- Disengages a clutch: a sliding wedge in front presses the rod, and the rod presses a gear wheel back.
- Datum: the wheel's front face with the clutch engaged; distances forward from it, mm.
- Guide: a moulded hole from 12.5 to 38.5, 4.4 wide at both mouths and about 4.2 at its waist.
- The wedge's resting surface is at 48.6. It is 3 wide, slopes at 27° and pushes the rod back 3.3, then lets it settle at 2.9.
- A return spring stands on the guide's front end at 38.5. It is 5.6 outside, 4.9 inside and 6.5 long at rest.
- While engaged, the wheel turns and the rod must not rub on it.
- Forces: up to 2.4 N from the wheel, 1.4 N from the spring.
- One per unit, 20,000 a year.

With under 4 N to carry, strength is no issue. Straightness, a smooth nose and low price are. A headed steel pin gives all three, and zinc plating protects it.

The shank is 4 thick, which runs freely in the guide's 4.2 waist and inside the 4.9 spring. It is 44.7 long under the head. With the spring at 6.5, its tip stands 0.3 short of the wheel, so nothing rubs while the motor runs. Of the 2.9 final stroke, 2.6 therefore reaches the clutch.

The head is 7 across and 1.4 thick, enough to cover the 5.6 spring. At full stroke it is still 3.2 above the guide.

In front of the head a 3 mm nose ends in a ball of 1.5 radius. It matches the wedge's width and slides up the 27° slope without digging in. The rear end is chamfered by 0.5 to enter the guide.

The part in FreeCAD (millimetres):

```python
"""Push rod.

Z points forward from the underside of the head, which at rest is 45 in front of the brief's datum.
WHEEL_Z and BEARER_Z (the guide's front end, less BEARER_T) count from a plane 16.5 behind that datum.
"""

import FreeCAD as App
import Part
from FreeCAD import Vector

ROD_SPRING = (5.6, 0.35, 4, 8.5, 6.5)  # 0.5 to 1.4 N
WHEEL_Z = 8.5
WHEEL_T = 8
BEARER_Z = 52
BEARER_T = 3
BEARER_FACE = BEARER_Z + BEARER_T
ROD_D = 4
ROD_HEAD_R = 3.5
ROD_PLAY = 0.3
ROD_HEAD_T = 1.4
ROD_NOSE_R = 1.5
ROD_NOSE_L = 3.6
ROD_CHAMFER = 0.5
ROD_HEAD_Z = BEARER_FACE + ROD_SPRING[4]
ROD_L = ROD_HEAD_Z - WHEEL_Z - WHEEL_T - ROD_PLAY

rod = Part.makeCylinder(ROD_D / 2, ROD_L, Vector(0, 0, -ROD_L))
rod = rod.makeChamfer(ROD_CHAMFER, [e for e in rod.Edges if abs(e.CenterOfMass.z + ROD_L) < 0.01])
head = Part.makeCylinder(ROD_HEAD_R, ROD_HEAD_T)
nose_z = ROD_NOSE_L - ROD_NOSE_R
nose = Part.makeCylinder(ROD_NOSE_R, nose_z - ROD_HEAD_T, Vector(0, 0, ROD_HEAD_T))
tip = Part.makeSphere(ROD_NOSE_R, Vector(0, 0, nose_z), Vector(0, 0, 1), 0, 90, 360)

result = rod.multiFuse([head, nose, tip]).removeSplitter()
Part.show(result)
```
